The middle finger of a robot hand needs a soft gripping face on its first link. Measure z along the finger from the knuckle axis; the second joint is at z = 37.

The link's palm face is flat, 10 mm wide up to z = 7.8 and 13 mm wide from there. A slot 6.1 mm wide opens its middle up to z = 17. From z = 14.5 it is open further: a channel 9.6 mm wide with 2.1 mm corner radii runs toward the second joint. A steel rod 2 mm wide moves in the middle of that channel and comes out toward the palm as the finger curls: it enters the channel's outer 1.5 mm from z = 21.4 on, and passes the face from z = 23.7 on. Leave it free.

Keep clear of the first 5.4 mm, where the knuckle's sill comes close when the finger is shut, and of everything beyond z = 27.8, which the curled fingertip needs. Inside the channel you may use 1.5 mm of depth.

A carried handle can press on the face with 50 N. Hands touch it daily, indoors. Quantity: 1,000 a year.

The pad is compression moulded in NBR, which grips and stands skin grease, and it is bonded to the link.

It runs from z = 5.5 to 27.2, inside both limits. At 11.4 mm wide it leaves 0.8 mm of metal showing on each side of the wide face, so its edge is not the first thing to be rubbed off there. Over the narrow neck it overhangs by up to 0.7 mm. It is 1.7 mm thick, with its outer edges rounded to 1.2 mm.

A 1.2 mm deep plug on its back fills the mouth of the channel. It places the pad during bonding and keeps it from sliding sideways or toward the knuckle. The plug's corners have the channel's own 2.1 mm radius.

The last 6 mm are split by a notch 2.8 mm wide, which gives the 2 mm rod 0.4 mm on each side as it comes out.

The part in FreeCAD (millimetres):

```python
"""Middle pad."""

import FreeCAD as App
import Part
from FreeCAD import Vector

CUTTER_R = 2.1
MIDDLE_LINK = 37
HUB_R = 4.8
CHANNEL_W = 9.6
CHANNEL_START = 14.5
PAD_W, PAD_T, PAD_START, PAD_SHORT, PAD_NOTCH = 11.4, 1.7, 5.5, 9.8, (2.8, 6)


def plate(x0, x1, y0, y1, z0, z1, r):
    """A plate between its limits, with corner radius r in the (x, z) plane."""
    box = Part.makeBox(x1 - x0, y1 - y0, z1 - z0, Vector(x0, y0, z0))
    corners = [e for e in box.Edges if e.BoundBox.YLength > (y1 - y0) / 2]
    return box.makeFillet(r, corners)


def make_link_pad(length):
    end = length - PAD_SHORT
    face_y = -HUB_R - PAD_T
    pad = plate(-PAD_W / 2, PAD_W / 2, face_y, -HUB_R, PAD_START, end, 1.4)
    pad = pad.makeFillet(1.2, [e for e in pad.Edges if abs(e.CenterOfMass.y - face_y) < 1e-4])
    plug = plate(-CHANNEL_W / 2, CHANNEL_W / 2, -HUB_R, -HUB_R + 1.2, CHANNEL_START, end - 0.3, CUTTER_R)  # plugs the channel
    notch = plate(-PAD_NOTCH[0] / 2, PAD_NOTCH[0] / 2, -10, 0, end - PAD_NOTCH[1], end + 3, 1)
    return pad.fuse(plug).cut(notch).removeSplitter()


result = make_link_pad(MIDDLE_LINK)
Part.show(result)
```
